The rotor of a drone motor turns on a fixed spindle. Its foot is pressed into a 25 mm bore, 18 mm deep, in an aluminium carrier. Heights are from the foot. Two 6805 bearings, 25 x 37 x 7 mm, sit from 36 to 43 and from 61 to 68 mm up, with a loose spacer between their inner rings, which are 28.8 mm outside. The rotor pulls with up to 220 N, away from the carrier on some motors and toward it on others. On half of the motors a 20 mm shaft passes right through the spindle, with a nut on its end from 72 mm up; the rest get a rubber plug. Damp air and pesticide reach it. 240,000 a year.

A 20 mm shaft inside 25 mm bearings leaves little metal. With a 20.2 mm bore the wall is 2.4 mm, so I choose 7075-T6, which stays stiff and strong enough for press fits on a thin tube. Steel would weigh nearly three times as much. But bare 7075 pits in damp air and pesticide, the more so where it touches steel bearings, so I give it 10 µm of sealed anodising all over. That adds about 0.01 mm to a diameter, so the journal is turned to 25.00 mm and the foot to 25.06 mm to reach the sizes below once coated.

A 28 mm collar from 18 to 36 mm does two jobs. It lands on the carrier and sets the height, and it stops the first bearing when the rotor pushes toward the carrier. For the other direction there is a circlip groove at 68 mm, 23.9 mm across and 1.3 wide. It leaves 1.85 mm of wall, ample for 220 N. A usual bearing nut is 7 mm thick, and only 4 mm are left below the shaft's own nut.

The bearing journal is 25.01 mm, and the foot 25.07 mm for a firmer press. The spindle ends at 72 mm. It is turned from bar in two set-ups, then anodised.

CAD program (FreeCAD, mm):

```python
"""Motor spindle. Its sizes are those after anodising."""

import FreeCAD as App
import Part
from FreeCAD import Vector

CARRIER_HUB = 18
SPINDLE_D, SPINDLE_BORE, SPINDLE_COLLAR, SPINDLE_END = 25, 20.2, 28, 72
BEARING_Z = (36, 61)
BEARING_JOURNAL = SPINDLE_D + 0.01
CIRCLIP_GROOVE = (23.9, 1.3)  # DIN 471, 25 x 1.2
BELL_TOP = 68


def spun(profile):
    """A profile of corners (radius, z) revolved about z."""
    points = [Vector(r, 0, z) for r, z in profile]
    face = Part.Face(Part.makePolygon(points + points[:1]))
    return face.revolve(Vector(0, 0, 0), Vector(0, 0, 1), 360)


def spindle_profile():
    """The outside, from the pressed end to the circlip's."""
    r, collar, (groove, wide) = BEARING_JOURNAL / 2, SPINDLE_COLLAR / 2, CIRCLIP_GROOVE
    tight = r + 0.03
    return [(tight - 0.5, 0), (tight, 0.5), (tight, CARRIER_HUB), (collar, CARRIER_HUB), (collar, BEARING_Z[0]), (r, BEARING_Z[0]),
            (r, BELL_TOP), (groove / 2, BELL_TOP), (groove / 2, BELL_TOP + wide), (r, BELL_TOP + wide), (r, SPINDLE_END - 0.5), (r - 0.5, SPINDLE_END)]


spindle = spun([(SPINDLE_BORE / 2, 0), *spindle_profile(), (SPINDLE_BORE / 2, SPINDLE_END)])

result = spindle
Part.show(result)
```
